A 190 g battery pack must not rattle in its well when a robot vacuum runs over door strips.

1. The pack is 70 x 37 x 37 mm. Its long edges are rounded to 9 mm, so the flat on top is 19 mm wide.
2. With the door screwed on, 0.8 mm stays free between that flat and the well's roof.
3. The pack goes in from below, by hand, and may be replaced years later.
4. The door must close without force, and nothing may press hard on the cells.
5. 100,000 a year.

Moulding tolerances will move the 0.8 mm gap, so a hard spacer would either rattle or strain the door. Soft foam 1.2 mm thick is squeezed by 0.4 mm, a third of its thickness, and still touches if the gap grows a little.

At 20 x 15 mm it stays on the 19 mm flat, away from the rounded edges where it would peel. It need not cover the pack, since it only has to steady 1.9 N, and a small pad keeps the door easy to close. Self-adhesive sheet goes onto the pack before the pack goes in, so nothing has to be placed inside the well. It is die-cut, with 2 mm corners that do not lift.

The model, in FreeCAD:

```python
"""Battery pad."""

import FreeCAD as App
import Part
from FreeCAD import Vector

PACK_PAD = (20, 15, 1.2)
CORNER_RADIUS = 2

w, h, t = PACK_PAD
cushion = Part.makeBox(w, h, t, Vector(-w / 2, -h / 2, 0))
corners = [e for e in cushion.Edges if e.BoundBox.ZLength > t / 2]
cushion = cushion.makeFillet(CORNER_RADIUS, corners)

result = cushion
Part.show(result)
```
